- Keeps a battery pack in place in a rover that drops off kerbs and may run upside down. 200 a year.
- Datum: middle of the flat plate under the pack; x across, y to the rear, z up.
- Pack: 70 × 57 × 38 mm at its largest, 290 g. A kerb drop makes it push with about 47 N, in any direction. Its leads leave the rear face at x = -24, z = 29.
- A 6 mm foam pad lies on top of the pack and works best squeezed to 4 mm.
- Four M3 studs at x = ±49, y = ±11 rise 9 mm above the plate.
- Room: x = ±59, y = ±37, and z = 48 under the lid.
- The pack must come out from above with simple tools.

One bent piece can hold the pack in every direction. It is a hat of 1.5 mm 5052-H32, laser cut and folded at 2 mm inside radius, left bare because it sits inside a sealed body.

The legs are 71 mm apart inside, so a full-size pack has 0.5 mm each side. Under the top there is 42 mm: 38 mm of pack and 4 mm of squeezed pad. The outside height is 43.5 mm, below the lid.

The band is only 36 mm wide, so by itself it wouldn't stop the pack sliding forward or back. Two tongues, 24 mm wide and 16 mm high, bend down over those faces, 58 mm apart. They reach down to z = 27.5, as low as the leads, but only out to x = ±12, so the leads at x = -24 pass beside them.

Upside down, 47 N in the middle gives 47 × 71 / 4 / 13.5 mm³ = 62 MPa, well below yield. The feet have 3.8 mm holes for the M3 studs, to absorb bending errors, and four nuts release the pack.

CAD program (CadQuery, mm):

```python
"""Battery strap. A hat over the battery, with a tongue bent down before it and one behind."""

import cadquery as cq

BEND_R = 2
PANEL_T = 1.5
BATTERY = (70, 57, 38)
PAD_SET = 4
STRAP_W, STRAP_L, STRAP_HOLE, STRAP_HOLES, TONGUE_W, TONGUE_H, TONGUE_R = 36, 110, 3.8, (98, 22), 24, 16, 3
STRAP_IN = (BATTERY[0] + 1, BATTERY[1] + 1)
STRAP_H = BATTERY[2] + PAD_SET + PANEL_T

(x, y), t = (size / 2 for size in STRAP_IN), PANEL_T

hat = (
    cq.Workplane("XZ")
    .polyline([(0, STRAP_H - t), (x, STRAP_H - t), (x, 0), (STRAP_L / 2, 0), (STRAP_L / 2, t), (x + t, t), (x + t, STRAP_H), (0, STRAP_H)])
    .close()
    .extrude(STRAP_W / 2, both=True)
)
for corner, radius in (((x, STRAP_H - t), BEND_R), ((x + t, t), BEND_R), ((x, 0), BEND_R + t), ((x + t, STRAP_H), BEND_R + t)):
    hat = hat.edges("|Y").edges(cq.selectors.NearestToPointSelector((corner[0], 0, corner[1]))).fillet(radius)
hat = hat.mirror("YZ", union=True)

tongue_plane = cq.Workplane("XY", origin=(0, 0, STRAP_H - TONGUE_H))
tongues = (
    tongue_plane.box(TONGUE_W, 2 * (y + t), TONGUE_H, centered=(True, True, False))
    .edges("|X and >Z")
    .fillet(BEND_R + t)
    .cut(
        tongue_plane.box(TONGUE_W, 2 * y, TONGUE_H - t, centered=(True, True, False))
        .edges("|X and >Z")
        .fillet(BEND_R)
    )
)

strap = (
    hat.union(tongues)
    .edges("|Z")
    .edges(
        cq.selectors.BoxSelector(
            (-TONGUE_W / 2 - 1, -STRAP_W / 2 - 1, STRAP_H - t),
            (TONGUE_W / 2 + 1, STRAP_W / 2 + 1, STRAP_H),
        )
    )
    .fillet(TONGUE_R)
    .copyWorkplane(cq.Workplane("XY", origin=(0, 0, t)))
    .rarray(*STRAP_HOLES, 2, 2)
    .hole(STRAP_HOLE)
)

result = strap
```
